Holds the motor of a robot's wrist joint in line with its gear. z = 0 is the gear's mounting face; z runs toward the motor.

- Gear: register Ø49.99, 2 high; four M3 threads on Ø62 at 22.5° and every 90°; a hole for a 3 mm pin on Ø62 at 67.5°. Its turning parts reach z = 4 at Ø28, then continue as a Ø22 shaft.
- Stator: Ø50.09, iron from z = 12.5 to 20.5; winding Ø32 to Ø47, from 9.5 to 23.5.
- Bearing 20×27×4 from z = 7.5, taking gear thrust both ways.
- Rear plate at z = 25.5, with a Ø50.99 pilot 1.5 long; its M3 screws are on Ø62 at 55° and 220°. The screws for the gear's four threads pass through it too, with their heads on top of it. Stud tips on Ø56 at 90°, 160° and 250° may just reach its face.
- Barrel bore Ø70, which must not steer the motor.
- Motor heat must reach the gear and barrel.
- 4,500 a year.

Bearing, stator and gear must share one axis, so this is a turned piece, in 6061, which also conducts the motor's heat.

The stator is shrunk into a Ø50 bore, 0.09 mm tight. Heating by 120 K opens the bore 50 × 23e-6 × 120 = 0.14 mm, enough to drop it in. Shrinking strains the support, so the bearing seat and the rear plate's Ø51 recess are bored afterwards in one chucking.

The Ø50 register alone centres the piece. Its outside is Ø69.7, leaving 0.15 mm to the barrel, or about 0.11 once the shrunk stator has swollen it.

The bearing sits in a Ø31 boss, bonded, since thrust comes from both sides. A groove round the boss gives the winding 0.5 mm below, and leaves a 2.5 mm web. The recess is 1.7 deep, so the plate's pilot does not bottom. Shallow 1 mm holes under the stud tips keep them from lifting the plate.

CAD program (CadQuery, mm):

```python
"""Small stator support. The gear's mounting face, z = 0 in the brief, lies at z = 25.5 here."""

from math import cos, radians, sin, tan
import cadquery as cq

PITCH = {2: 0.4, 2.5: 0.45, 3: 0.5, 4: 0.7, 5: 0.8, 6: 1, 10: 1, 12: 1}
CLEAR = {2: 2.4, 2.5: 2.9, 3: 3.4, 4: 4.5, 5: 5.5, 6: 6.6}
DRILL_POINT = 140
LEAD_IN = 0.4
EDGE = 0.3
BOND = 0.02
SUPPORT_PLAY = 0.3
WALL = 5
FRONT_BEARING = (20, 27, 4)
WINDING = 3
PLATE_RECESS = 1.7
PLATE_SCREW_ANGLES, MOTOR_DOWEL = (55, 220), (3, 8)  # the rear plate fits its support one way, and the support its reducer
POST_CIRCLE = 56
POST_ANGLES = (160, 250, 90)
STUD_ROOM = 1  # under the tip of a standoff's stud

bore = 80 - 2 * WALL
gear_bolts = 8
deck = 25.5  # the circular spline's face for the motor
iron = 38  # underside of the stator's stack
stator_d = 50
rotor_d = 29
stack = 8

gear_circle = bore - 8
register = bore - 20
boss_top = iron - 1
front_bearing = boss_top - FRONT_BEARING[2]
floor = iron - WINDING - 0.5
plate = iron + stack + 5
plate_seat = stator_d + 1


def polar(r, angle):
    return (r * cos(radians(angle)), r * sin(radians(angle)))


def drill(body, at, z, way, *steps):
    """Like blind holes at (x, y), entered at z; way is -1 downward, 1 upward. Steps are (diameter, depth)."""
    section, deep = [(0, 0)], 0
    for d, depth in steps:
        section += [(d / 2, way * deep), (d / 2, way * depth)]
        deep = depth
    section.append((0, way * (deep + d / 2 / tan(radians(DRILL_POINT / 2)))))
    bit = cq.Workplane("XZ").polyline(section).close().revolve(360, (0, 0), (0, 1))
    for x, y in at:
        body = body.cut(bit.translate((x, y, z)))
    return body


# It is centred by the circular spline's register, below the stator, and stands clear of the barrel.
r = (bore - SUPPORT_PLAY) / 2
register_r = register / 2
recess_r, recess_floor = plate_seat / 2, plate - PLATE_RECESS
seat_r = (FRONT_BEARING[1] + BOND) / 2
lip = front_bearing - 1

# Inner and outer radius of the room for the winding round the front bearing.
groove_in, groove_out = (rotor_d + 2) / 2, (stator_d - 2) / 2

support = (
    cq.Workplane("XZ")
    .polyline([
        (register_r, deck + EDGE), (register_r + EDGE, deck),
        (r - LEAD_IN, deck), (r, deck + LEAD_IN),
        (r, plate - LEAD_IN), (r - LEAD_IN, plate),
        (recess_r + EDGE, plate), (recess_r, plate - EDGE),
        (recess_r, recess_floor), (stator_d / 2, recess_floor),
        (stator_d / 2, iron), (groove_out, iron),
        (groove_out, floor), (groove_in, floor),
        (groove_in, boss_top), (seat_r + LEAD_IN, boss_top), (seat_r, boss_top - LEAD_IN),
        (seat_r, front_bearing), (seat_r - 1, front_bearing),
        (seat_r - 1, lip), (register_r, lip),
    ])
    .close()
    .revolve(360, (0, 0), (0, 1))
)

# motor bolts
support = support.cut(
    cq.Workplane("XY", origin=(0, 0, deck))
    .polarArray(gear_circle / 2, 180 / gear_bolts, 360, 4)
    .circle(CLEAR[3] / 2)
    .extrude(plate - deck)
)

# tapped holes for the rear plate's screws
plate_bolts = [polar(gear_circle / 2, angle) for angle in PLATE_SCREW_ANGLES]
support = drill(support, plate_bolts, plate, -1, (3, 7), (3 - PITCH[3], 7 + 3 * PITCH[3]))

# In the wrist size the standoffs stand over the support's wall, which is relieved under their studs.
posts = [polar(POST_CIRCLE / 2, angle) for angle in POST_ANGLES]
support = drill(support, posts, plate, -1, (CLEAR[2.5], STUD_ROOM))

# reamed hole for the motor's dowel
pin_d, pin_depth = MOTOR_DOWEL[0], MOTOR_DOWEL[1] / 2
motor_pin = [polar(gear_circle / 2, 45 + 180 / gear_bolts)]
support = drill(support, motor_pin, deck, 1, (pin_d, pin_depth), (pin_d - 0.2, pin_depth + 0.8))

result = support
```
